- Joins a camera lens to its camera; 6,000 a year. Axial sizes run forward from the flange face; angles run anticlockwise from the index, seen from the front.
- Camera: 52 mm flange, 40.9 mm spigot. Four lugs, 43.4 mm across, 1.6 mm thick, rear faces at -6.8 mm, at 11–30°, 94–131°, 172–213° and 277–300°.
- Camera latch: needs a notch in the flange at 90°, 3 mm wide, 2 mm deep and inward to 23.5 mm radius.
- A camera lever needs free space behind -2.5 mm at -10°, -4.5 mm at -37° and -6 mm at -60°.
- Lens barrel: face at +3 mm, 43.2 mm bore, five M1.6 holes on 23.4 mm radius at 0°, ±45° and ±135°; screw heads are 2.5 mm across and 0.9 mm high.
- A 38.7 mm tube slides through.
- Loads: 2 N m against the latch, 150 N sideways 48 mm ahead, frequent mounting.

The part must slide on the camera thousands of times and hold its fit, so I turn it from brass C360 and chrome it 6 µm thick. Flange and spigot share one chucking to keep them square and concentric.

The 39.2 mm bore clears the sliding tube and leaves a spigot wall of 0.85 mm, or 0.7 mm at the neck beside the lugs. A 43.14 mm pilot, 0.8 mm long, centres the ring in the barrel. Counterbores 1.1 mm deep keep the screw heads below the camera's face.

The lugs are milled with 1.5 mm root radii. A 12° ramp cuts the spigot away for the lever. It crosses the fourth lug and thins it to about 0.5 mm at one end, which is the weak point under the sideways push.

At the latch, 2 N m gives about 79 N. On roughly 0.9 x 2 mm of straight notch side that is 44 MPa, modest for brass. One lug also has a small notch in its rear face.

The model, in OpenSCAD:

```openscad
// Bayonet.

$fn = 96;

eps = 0.01;
FIT = 0.03;
EDGE = 0.2;  // chamfer
SCREW_FREE = 1.7;
FLANGE_R = 26;
FLANGE_T = 3;
SPIGOT_R = 20.45;
SPIGOT_Z = -3.6;
SPIGOT_LEAD = 0.3;
NECK_R = 20.3;
THROAT_R = 19.6;
MOUNT_Z = -6.8;
LUG_R = 21.7;
LUG_T = 1.6;
LUG_ROOT = 1.5;
LUGS = [[11, 30], [94, 131], [172, 213], [277, 300]];
LUG_NOTCH_AT = 192;
LUG_NOTCH_W = 1.5;
LUG_NOTCH_H = 0.8;
LATCH_AT = 90;
LATCH_W = 3;
LATCH_R = 25;
LATCH_H = 2;
// room for the rangefinder lever
RAMP_WALL = 11.5;
RAMP_AT = -37;
RAMP_Z = -4;
RAMP_SLOPE = 12;
RAMP_ROOT = 3;
FLANGE_SCREWS = [0, 45, -45, 135, -135];
FLANGE_SCREW_R = 23.4;
SINK_D = 2.7;
SINK_H = 1.1;
// centres the bayonet in the barrel
PILOT_R = 21.6;
PILOT_Z = 3.8;

function polar(r, angle) = [r * cos(angle), r * sin(angle)];

// From and to what angle the centre of the root radius runs between the lugs.
function lug_gaps(r) = [
    for (i = [0 : len(LUGS) - 1])
        let (
            a = LUGS[i],
            b = LUGS[(i + 1) % len(LUGS)],
            root = LUG_ROOT / r * 180 / PI
        )
        [a[1] + root, b[0] + (b[0] < a[0] ? 360 : 0) - root]
];

module body() {
    rotate_extrude($fn = 360)
        polygon([
            [THROAT_R, MOUNT_Z], [NECK_R, MOUNT_Z],
            [NECK_R, SPIGOT_Z], [SPIGOT_R, SPIGOT_Z + SPIGOT_LEAD], [SPIGOT_R, 0],
            [FLANGE_R - EDGE, 0], [FLANGE_R, EDGE],
            [FLANGE_R, FLANGE_T - EDGE], [FLANGE_R - EDGE, FLANGE_T],
            [PILOT_R - FIT, FLANGE_T],
            [PILOT_R - FIT, PILOT_Z - EDGE], [PILOT_R - FIT - EDGE, PILOT_Z],
            [THROAT_R, PILOT_Z]
        ]);
}

// The slope meets the wall in a rounded corner, which climbs along the wall.
module ramp() {
    size = 100;
    climb = atan(tan(RAMP_SLOPE) * sin(RAMP_WALL - RAMP_AT));
    lean = asin(sin(RAMP_SLOPE) * cos(RAMP_WALL - RAMP_AT));
    intersection() {
        translate([0, 0, MOUNT_Z - 5])
            linear_extrude(5 - MOUNT_Z)
                polygon([
                    polar(15, RAMP_WALL), polar(23, RAMP_WALL), polar(30, RAMP_AT),
                    polar(23, RAMP_WALL - 100), polar(15, RAMP_WALL - 100)
                ]);
        translate([0, 0, RAMP_Z])
            rotate([0, -climb, RAMP_WALL])
                rotate([90, 0, 90])
                    linear_extrude(size, center = true)
                        offset(r = RAMP_ROOT) offset(delta = -RAMP_ROOT)
                            polygon([
                                [0, 0], [-size, -size * tan(lean)],
                                [-size, -size], [0, -size]
                            ]);
    }
}

module gap(r, start, end) {
    translate([0, 0, MOUNT_Z - eps]) {
        rotate(start)
            rotate_extrude(angle = end - start, $fn = 360)
                translate([THROAT_R, 0])
                    square([r + LUG_ROOT - THROAT_R, LUG_T + 2 * eps]);
        for (a = [start, end])
            rotate(a)
                translate([r, 0, 0])
                    cylinder(r = LUG_ROOT, h = LUG_T + 2 * eps);
    }
}

module lugs() {
    r = NECK_R + LUG_ROOT;
    difference() {
        rotate_extrude($fn = 360)
            polygon([
                [NECK_R - eps, MOUNT_Z],
                [LUG_R - EDGE, MOUNT_Z], [LUG_R, MOUNT_Z + EDGE],
                [LUG_R, MOUNT_Z + LUG_T], [NECK_R - eps, MOUNT_Z + LUG_T]
            ]);
        for (g = lug_gaps(r))
            gap(r, g[0], g[1]);
    }
}

module lug_notch() {
    rotate(LUG_NOTCH_AT)
        translate([NECK_R, 0, MOUNT_Z])
            cube([4, LUG_NOTCH_W, 2 * LUG_NOTCH_H], center = true);
}

module latch() {
    rotate(LATCH_AT)
        hull()
            for (x = [LATCH_R, 2 * FLANGE_R - LATCH_R])
                translate([x, 0, -eps])
                    cylinder(d = LATCH_W, h = LATCH_H + eps);
}

module screws() {
    for (a = FLANGE_SCREWS)
        rotate(a)
            translate([FLANGE_SCREW_R, 0, -eps]) {
                cylinder(d = SCREW_FREE, h = FLANGE_T + 2 * eps);
                cylinder(d = SINK_D, h = SINK_H + eps);
            }
}

module bayonet() {
    difference() {
        union() {
            body();
            lugs();
        }
        ramp();
        lug_notch();
        latch();
        screws();
    }
}

bayonet();
```
